- Carries two batteries in the bottom of a small survey boat, 33 kg each, with 45 kg of payload resting on top of them.
- Positions from the transom's outer face, centreline and keel.
- Rests at z 90 on two bearers, y 196 to 214 each side, and on a centre keelson 18 wide that ends at x 1,380. It ends against a bulkhead at x 1,600.
- Batteries: 520 × 205 footprint, centred at x 1,316, y ±183.
- Four M8 tie rods hold them down, at x 1,215 and 1,400, y ±305. Their nuts have 9.8 mm barrels and press in from below.
- An upright tube, 110 across, passes at x 1,500 on the centreline.
- The hull's inside rises outboard and forward. It reaches z 90 at about y 330 at x 1,420, and at about y 297 at the bulkhead.
- A 20 mm hose rises at x 1,007, y 127.
- The bilge below can be wet, and needs to be seen and reached. 20 a year.

Each battery's centre is at y 183, only 22 mm inboard of the bearer's middle, so nearly all the weight goes straight down into the bearer. The panel mostly ties things together, and 12 mm marine plywood does that. It is routed from sheet, with no tooling.

It runs from x 1,030, which clears the hose by 13 mm, to the bulkhead. It is 644 wide, so the tie rods' 10 mm holes keep 12 mm of wood outside them, and from x 1,420 it narrows to 572 at the bulkhead.

Four windows, 140 × 150, open the bays between keelson and bearers, so the bilge dries, and can be seen and reached once payload and batteries are out. With the batteries in, they cover 97 of each window's 150 mm across the boat. The windows stop 18 mm short of the keelson and 19 mm short of the bearers, which leaves the glue faces whole. Ahead of the keelson's end one window 354 wide crosses the centreline and gives the upright tube 15 mm fore and aft.

CAD program (CadQuery, mm):

```python
"""Battery floor. x and y are the boat's; z 0 is the panel's underside, 90 above the keel."""

import cadquery as cq


def grid(xs, ys):
    return [(x, y) for x in xs for y in ys]


PLY = 12
MID_BULKHEAD_X = 1600
BATTERY_FLOOR_X = 1030
BATTERY_FLOOR_WIDTHS, FLOOR_TAPER_X = (644, 572), 1420  # it narrows with the bottom
FLOOR_WINDOW, FLOOR_WINDOWS = (140, 150, 30), grid((1130, 1300), (-102, 102))  # between keelson and bearers
TEE_NUT = 10
TIE_RODS = grid((1215, 1400), (-305, 305))
WELL = (1500, 0)


def battery_plan(aft, fore, width):
    """From its ends and its width forward."""
    port = [(aft, BATTERY_FLOOR_WIDTHS[0] / 2), (FLOOR_TAPER_X, BATTERY_FLOOR_WIDTHS[0] / 2), (fore, width / 2)]
    return [(x, -y) for x, y in port] + port[::-1]


windows = (
    cq.Workplane("XY")
    .pushPoints(FLOOR_WINDOWS)
    .rect(FLOOR_WINDOW[0], FLOOR_WINDOW[1])
    .extrude(PLY)
    .edges("|Z")
    .fillet(FLOOR_WINDOW[2])
)

well = (
    cq.Workplane("XY")
    .center(*WELL)
    .rect(FLOOR_WINDOW[0], 2 * FLOOR_WINDOWS[1][1] + FLOOR_WINDOW[1])
    .extrude(PLY)
    .edges("|Z")
    .fillet(FLOOR_WINDOW[2])
)

floor = (
    cq.Workplane("XY")
    .polyline(battery_plan(BATTERY_FLOOR_X, MID_BULKHEAD_X, BATTERY_FLOOR_WIDTHS[1]))
    .close()
    .extrude(PLY)
    .cut(windows)
    .cut(well)
    .faces(">Z")
    .workplane(origin=(0, 0, PLY))
    .pushPoints(TIE_RODS)
    .hole(TEE_NUT)
)

result = floor
```
